At the front of a child's magnetic pen, this piece holds a steel tip and a strong magnet that must never come free, even under a 90 N pull. Its datum is the barrel's front face, 7.8 mm across, from which a 4.9 mm spigot stands 6.4 mm forward. In front of the spigot come the magnet, 3 mm thick and 6 mm long, and the tip, with a 3 × 1 mm head and a 2 mm shank 3.5 mm long, of which 1.5 mm must show. Small fingers hold the pen just behind it; 200,000 a year.

Tip and magnet are dropped in from behind and shut in by the spigot, so neither needs glue. The tip passes through a 2.2 mm hole in a 2 mm thick end, and its 3 mm head stops on the shoulder inside. The 3.2 mm bore leaves 0.1 mm round head and magnet. With a length of 15.5 mm, the stack ends 0.1 mm short of the spigot.

The rear socket is 5.0 mm wide and 6.7 mm deep, with 0.05 mm a side for cement. This joint is what keeps the magnet in, at 0.9 MPa under 90 N, and it needs a pull test.

The nose is injection moulded in ABS over a stepped core. Outside, an 8.6 mm collar stands 0.4 mm proud of the barrel in front of the fingers, followed by a neck of about 7.2 mm and a 6.5 mm dome. The wall round the socket is about 1.1 mm.

CAD program (CadQuery, mm):

```python
"""Pen nose. Dome, neck and collar. Tip and magnet are shut in between the shoulder at the end of the bore and the barrel's spigot."""

import cadquery as cq

PIN_PLAY = 0.1
COLLAR_D, COLLAR_L, NECK_D, NECK_L, DOME_D, DOME_L, DOME_R = 8.6, 1.5, 7.2, 8, 6.5, 6, 1.8
TIP_D = 2
TIP_IN = 2
TIP_HEAD_T = 1
MAGNET_D = 3
MAGNET_L = 6
SPIGOT_D = 4.9
CEMENT = 0.05
NOSE_L = COLLAR_L + NECK_L + DOME_L
SPIGOT_L = NOSE_L - TIP_IN - TIP_HEAD_T - MAGNET_L - PIN_PLAY

neck_z, seat_z, socket_z = -COLLAR_L - NECK_L, TIP_IN - NOSE_L, -SPIGOT_L - 3 * PIN_PLAY
mouth, bore, socket = TIP_D / 2 + PIN_PLAY, MAGNET_D / 2 + PIN_PLAY, SPIGOT_D / 2 + CEMENT

section = (
    cq.Sketch()
    .polygon([
        (mouth, -NOSE_L),
        (DOME_D / 2 - 0.4, 0.3 - NOSE_L),
        (DOME_D / 2, neck_z),
        (NECK_D / 2 - 0.1, neck_z),
        (NECK_D / 2 + 0.1, -COLLAR_L),
        (COLLAR_D / 2, -COLLAR_L),
        (COLLAR_D / 2, 0),
        (socket, 0),
        (socket - 0.07, socket_z),
        (bore + 0.07, socket_z),
        (bore, seat_z),
        (mouth, seat_z),
        (mouth, -NOSE_L),
    ])
    .vertices(cq.selectors.NearestToPointSelector((DOME_D / 2 - 0.4, 0.3 - NOSE_L, 0)))
    .fillet(DOME_R)
    .reset()
    .vertices(cq.selectors.NearestToPointSelector((COLLAR_D / 2, -COLLAR_L, 0)))
    .fillet(0.4)
    .reset()
)

result = cq.Workplane("XZ").placeSketch(section).revolve(360, (0, 0, 0), (0, 1, 0))
```
